A heavy tunnel vehicle needs a guard over each steered front wheel, to keep mud and stones off the hoses above. Measure from the axle centre and the flat steel side of the frame. That side runs from 200 to 650 mm above the axle centre as far as 80 mm ahead of the axle, and only up to 450 mm further forward. The guard can be welded to it. The tyre is 1,020 mm in diameter and covers 240 to 500 mm outboard of the frame. It rises up to 86 mm when both wheels meet a bump. When only one does, the axle tilts: its bump stops lie 40 mm inboard of the frame's two sides, 640 mm apart, and the tyre's outer shoulder, 450 mm outboard of the frame, rises up to 152 mm. The tyre steers 26° about a pin 190 mm outboard of the frame, which brings its tread to about 590 mm ahead of or behind the axle. The floor is wet and rough. We need 120 a year.

The guard has to clear a tyre whose top reaches 510 + 86 = 596 mm above the axle centre, and still meet the frame below 650. Its top stands at 615 mm at the frame. With 4 mm sheet the underside there is at 611, so even a level guard would leave 15 mm when both wheels rise together.

A level guard wouldn't clear a full bump under one wheel. The tyre's outer shoulder then rises 86 × (640 + 490) / 640 = 152 mm, to 662, and a level guard is 51 mm too low there. The axle's tilt of 7.7° also leans the top of the tyre 510 × sin 7.7° = 68 mm toward the frame. So the guard tilts up by 11° from its frame edge, and its outer edge stands 520 × tan 11° = 101 mm higher. It is tightest over the tyre's inner shoulder, which rises 130 mm, to 640, and comes to 290 - 68 = 222 mm from the frame. The underside there is at 611 + 222 × tan 11° = 654, which leaves 14 mm. The sloping ends reach up to 51 mm further in than a square-cut sheet would, so that they meet the frame. The guard is alike fore and aft, so one shape fits both sides. The designer of the hoses above is asked to tie them at least 20 mm above the raised sheet, whose outer edge stands at 716 mm.

It is S235 sheet, laser-cut and folded twice, so it needs no press tool. The flat top is 800 mm long, and each end slopes down by 265 mm at about 50°. Overall it is 1,240 mm long, which covers the tread at full lock. The 520 mm width covers the tyre when it runs straight; a steered tyre stands out beyond it.

One folded edge is welded to the frame from the rear end to 80 mm ahead of the axle, and again over the last 80 mm at the front, where the slope dips to the lower frame side. The rest hangs free. The sloping ends give that edge a depth of 265 mm, so the thin sheet is much stiffer than a flat shelf would be. Both bends have a 10 mm inside radius.

The part in CadQuery (millimetres):

```python
"""Mudguard, drawn on its side: x runs forward from above the axle centre, y up from the guard's top at the frame, which stands 615 above that centre, and z outward from the frame."""

from math import atan2, cos, sin, tan
import cadquery as cq

SKIN = 4
TILT = 11  # up from the frame, to clear a full bump under one wheel
BEND = 10  # inside radius

length = 520

slope = atan2(260, 220)
inner_bend = 400 - SKIN * tan(slope / 2)
inner_end = (620 - SKIN * sin(slope), -260 - SKIN * cos(slope))

section = [
    (620, -260),
    (400, 0),
    (-400, 0),
    (-620, -260),
    (-inner_end[0], inner_end[1]),
    (-inner_bend, -SKIN),
    (inner_bend, -SKIN),
    inner_end,
]

sheet = (
    cq.Workplane("XY")
    .workplane(offset=-60)
    .polyline(section)
    .close()
    .extrude(length + 80)
    .edges("|Z and >>Y[-2]")
    .fillet(BEND)
    .edges("|Z and >Y")
    .fillet(BEND + SKIN)
)

# Both edges are trimmed plumb, so that the inner one lies on the frame
trim = cq.Workplane("XY", origin=(0, -75, 0)).box(1400, 450, length, centered=(True, True, False))

result = sheet.rotate((0, 0, 0), (1, 0, 0), -TILT).intersect(trim)
```
